I need the insulating body of a shielded RJ45 jack, latch up. Datum: shield's front face y 0, board top z 0, centreline x 0.

The plug opening is 11.9 wide, z 4.3 to 11.1, with latch slots 6.3 wide to z 12.8 and 4.06 to z 15.1. Catches end at y 2.4, the nose stops at 8.7.

A 0.2 shield wraps it, 16 wide, 16.2 high and 18 long outside; its 2.2 wide wipers fold 4.6 into the mouth at x ±6.35, z 7.7. On its top an earth spring, 3 wide, dips its tip to z 15.8 at y 1.5 when pressed.

Eight contacts, 0.48 wide at 1.02 pitch, need separating at y 8.7 to 10.2 and pressing down 0.1 from tops at z 5.43 (odd) and 6.10 (even). Their T-shaped carrier, 9.4 wide, 11.4 above z 1.25, 2.5 high, enters from behind to y 8.5. Ahead of y 8.7 the contacts arch into the mouth, then slope down to tips at y 2.3, z 3.6 (odd) and 3.9 (even), which spring lower under a plug.

The board, 1.6 thick, has 2.6 holes at x ±6, y 6.5. Pull: 75 N. Yearly: 480,000.

At 480,000 a year this is a multi-cavity moulding, so its shape follows the tool. The front half forms the plug's room. The rear half forms the hollow back, the carrier's T-slot and the latch room up to y 2.4, which leaves the catches standing without side slides. Only the pegs under the body need a slide.

Glass-filled V-0 PBT gives stiff catches. Walls are about 1.2, and 1.75 beside the mouth, with 0.5° draft, but the floor under the contacts is 0.8. Left solid, the two corners below the mouth would be lumps 3.5 wide, 4.2 high and 8.3 long, which would sink, and might hide voids right over the pegs. So the wide part of the T-slot, z 1.1 to 2.65, runs on ahead of the carrier, from y 8.5 to y 1.4. The rear half thus hollows both corners from the channel's sides, with no thin free-standing cores, and leaves 1.2 to 2 round the hollows. The narrow part ends at y 8.5, where the carrier stops against the end of the floor.

A comb 1.5 long separates the contacts. Its slots are 0.62 wide, 0.07 clear of each side, and their roofs at z 5.33 and 6.00 press the beams down by 0.1. The T-slot leaves the carrier 0.15 at the rear and, with draft, 0.07 at the front.

Two 2.4 mm pegs pass through the board and are heat-staked into heads 3.6 across. At 75 N they see 8 MPa in direct shear; leverage adds to that, so the pull needs a test. The program draws the pegs as staked. They must be moulded straight and 4 long, since a 3.6 head can't pass the 2.6 hole; the 2.4 that then stands out under the board holds the 10 mm³ of the head.

The part in FreeCAD (millimetres):

```python
"""Jack housing."""

import math

import FreeCAD as App
import Part
from FreeCAD import Vector

BOARD_T = 1.6
JACK_W = 16
JACK_H = 16.2
JACK_L = 18
MOUTH_W, MOUTH_H, MOUTH_Z = 11.9, 6.8, 4.3
LATCH_W, LATCH_Z, KEY_W = 6.3, 12.8, 4.06
CATCH_Y, STOP_Y, PIN_PITCH = 2.4, 8.7, 1.02
PIN_X = [(4.5 - pin) * PIN_PITCH for pin in range(1, 9)]
DRAFT, WALL, PLAY, SLIP = 0.5, 1.2, 0.05, 0.15
CHANNEL_W, CHANNEL_Z, COMB_L, COMB_Z, COMB_SLOT, COMB_LEAD = 8.6, 0.8, 1.5, 4.5, 0.62, 0.1
NOSE_W, NOSE_Z, POCKET = 6.6, 7.7, (2, 2.2)
PEG_D, PEG_X, PEG_Y, PEG_HEAD = 2.4, 6, 6.5, (3.6, 1)  # heat-staked under the board
CARRIER_W, CARRIER_H, RAIL_W, RAIL_Z, CARRIER_Y = 9.4, 2.5, 11.4, 1.25, 8.5  # it reaches ahead of the comb, so the contacts' preload seats it flat
SHIELD_T = 0.2
SHIELD_R = 0.4
WIPER_W = 2.2
WIPER_L = 3.4
WIPER_X = 6.35
WIPER_RELIEF = 0.3
WIPER_TIP = 1.2
CONTACT_T = 0.4
KNEE_Y = 7.2
PRELOAD = 0.1
SHORT, LONG = (14.2, 4.6, 5.4), (16, 6.3, 5.7)  # tail's y, post's z and knee's z; staggered against crosstalk
CONTACTS = list(zip(PIN_X, [SHORT, LONG] * 4))


def mirrored(half):
    """A whole outline from its right half."""
    return half + [(-x, *rest) for x, *rest in reversed(half) if x]


def block(start, end, width, low, high, taper=DRAFT):
    """A block centred on x, from low to high in z, that narrows from y = start to y = end."""
    inset = abs(end - start) * math.tan(math.radians(taper))
    (y1, in1), (y2, in2) = sorted([(start, 0), (end, inset)])
    return Part.makeWedge(
        in1 - width / 2, y1, low + in1, low + in2, in2 - width / 2,
        width / 2 - in1, y2, high - in1, high - in2, width / 2 - in2,
    )


def plug_room():
    """What the plug and the shield's wipers and earth spring take up in the housing."""
    mouth_top, wiper_z = MOUTH_Z + MOUTH_H, MOUTH_Z + MOUTH_H / 2
    wiper_h = WIPER_W / 2 + WIPER_RELIEF
    plug = block(SHIELD_T, STOP_Y, MOUTH_W + 2 * PLAY, MOUTH_Z - PLAY, mouth_top + PLAY)
    latch = block(SHIELD_T, STOP_Y, LATCH_W + 2 * PLAY, MOUTH_Z, LATCH_Z + PLAY)
    # keyway, open at the top under the earth spring's tip
    keyway = block(SHIELD_T, CATCH_Y, KEY_W, mouth_top, JACK_H, taper=0)
    wipers = block(SHIELD_T, SHIELD_T + WIPER_L + WIPER_TIP + WIPER_RELIEF, 2 * (WIPER_X + WIPER_RELIEF),
                   wiper_z - wiper_h, wiper_z + wiper_h)
    return plug.fuse(latch).fuse(keyway).fuse(wipers)


def comb_slot(tail_y, post_z, knee_z):
    """Right half of a contact's slot; its beam is drawn PRELOAD into the roof."""
    beam = max(knee_z + (post_z - knee_z) * (y - KNEE_Y) / (tail_y - KNEE_Y) for y in (STOP_Y, STOP_Y + COMB_L))
    return [(COMB_SLOT / 2 + COMB_LEAD, COMB_Z - COMB_LEAD), (COMB_SLOT / 2, COMB_Z + COMB_LEAD), (COMB_SLOT / 2, beam + CONTACT_T / 2 - PRELOAD)]


half, top, rear = JACK_W / 2 - SHIELD_T - PLAY, JACK_H - SHIELD_T - PLAY, JACK_L - SHIELD_T
front, comb_end, ledge = SHIELD_T + WALL, STOP_Y + COMB_L, CARRIER_H + WALL

housing = block(SHIELD_T, rear, 2 * half, -top, top).common(
    Part.makeBox(2 * JACK_W, 2 * JACK_L, JACK_H, Vector(-JACK_W, -JACK_L, 0))
)
# room for the shield's bends
front_edges = [e for e in housing.Edges
               if e.BoundBox.YMax < SHIELD_T + SHIELD_R and e.BoundBox.ZMax > SHIELD_R]
rear_edges = [e for e in housing.Edges
              if e.BoundBox.YMin > rear - SHIELD_R and e.BoundBox.ZMin > SHIELD_R]
housing = housing.makeChamfer(SHIELD_R, front_edges + rear_edges)
housing = housing.cut(plug_room())

# All that follows, as far as the comb, is cored from the rear
cores = [
    (comb_end, 2 * (half - WALL), ledge, top - WALL),  # hollow back
    (CATCH_Y, NOSE_W, NOSE_Z, top - WALL - 2 * PLAY),  # room for latch and nose
    (front, CHANNEL_W, CHANNEL_Z, COMB_Z),  # channel for the contacts
    (CARRIER_Y, CARRIER_W + 2 * SLIP, -WALL, CARRIER_H),  # T-slot for the carrier
    (front, RAIL_W + 2 * SLIP, RAIL_Z - SLIP, CARRIER_H + SLIP),  # its wide part runs on, to hollow the corners below the mouth
]
for end, width, low, high in cores:
    housing = housing.cut(block(rear, end, width, low, high))

# pockets in the shoulders
pocket_w, pocket_h = POCKET
pocket_x, pocket_z = (half + LATCH_W / 2) / 2, (top + MOUTH_Z + MOUTH_H) / 2
pocket = block(comb_end, front, pocket_w, pocket_z - pocket_h / 2, pocket_z + pocket_h / 2)
for side in (-1, 1):
    housing = housing.cut(pocket.translated(Vector(side * pocket_x, 0, 0)))

# comb, which keeps the contacts apart
for x, kind in CONTACTS:
    points = [Vector(x + dx, comb_end, z) for dx, z in mirrored(comb_slot(*kind))]
    slot = Part.Face(Part.makePolygon(points + points[:1]))
    housing = housing.cut(slot.extrude(Vector(0, -COMB_L, 0)))

# pegs and their heads, drawn as staked; they are moulded straight
for z, d, height in ((0, PEG_D, BOARD_T), (-BOARD_T, *PEG_HEAD)):
    tip_r = d / 2 - height * math.tan(math.radians(DRAFT))
    for x in (-PEG_X, PEG_X):
        peg = Part.makeCone(d / 2, tip_r, height, Vector(x, PEG_Y, z), Vector(0, 0, -1))
        housing = housing.fuse(peg)

result = housing.removeSplitter()
Part.show(result)
```
